Behind a chain drive, the guard needs a rear wall that travels with the motor. Take the driven shaft's axis as datum: it is 25 mm thick, and the motor's axis lies 272.8 mm away, moving 7 mm nearer or 8 mm further as the chain is tensioned. The gear motor's face has a 70 x 2.5 mm spigot and four M6 threads on an 85 mm circle. The guard's hood slips over the wall with an inside radius of 88.5 mm round both axes; a cover tube of 57 mm bore round the driven shaft and two lugs for the hood's screws are welded to the wall. The area is damp but away from food. One per machine, 100 a year.

Away from the food, painted steel will do, so this is 4 mm S235, laser-cut and powder coated. It is flat and needs no bending or machining; the cover tube and the lugs are welded on before it is coated. At 4 mm it is thicker than the motor's spigot is high, so the spigot doesn't stand proud inside the guard.

The outline is a long oval with 87 mm radii round both axes, which leaves 1.5 mm of play inside the hood.

On the motor's side, a 70.5 mm hole centres the wall on the spigot, and four 6.6 mm holes take the M6 screws. The wall then follows the motor without any setting.

The driven shaft stays where it is, so it passes through a slot 29 mm wide and 45 mm long. That gives 2 mm at the sides and 10 mm of travel each way, against the 8 mm needed. The slot lies wholly inside the cover tube's bore, so it leaves no opening for fingers.

The part in OpenSCAD (millimetres):

```openscad
// Guard back. Centred on the gear motor's spigot and screwed to its face; the slot lets it follow when the chain is tensioned.

$fn = 192;

SHEET = 1.5;
SHAFT_D = 25;
CENTRES = 272.8;
NOSE_BOLTS = 60.1;
NOSE_SPIGOT = 70;
NOSE_PLAY = 0.5;
GUARD_R = 90;
GUARD_T = 4;
GUARD_PLAY = 1.5;
TAKE_UP = 8;
CLEAR_M6 = 6.6;

// The guard's outline, round both shafts.
module oval(r) {
    hull()
        for (y = [0, CENTRES])
            translate([0, y]) circle(r = r);
}

module back() {
    linear_extrude(GUARD_T)
        difference() {
            oval(GUARD_R - SHEET - GUARD_PLAY);

            hull()
                for (y = [-TAKE_UP, TAKE_UP])
                    translate([0, y]) circle(d = SHAFT_D + 4);

            translate([0, CENTRES]) {
                circle(d = NOSE_SPIGOT + NOSE_PLAY);

                for (x = [-NOSE_BOLTS / 2, NOSE_BOLTS / 2], y = [-NOSE_BOLTS / 2, NOSE_BOLTS / 2])
                    translate([x, y]) circle(d = CLEAR_M6);
            }
        }
}

back();
```
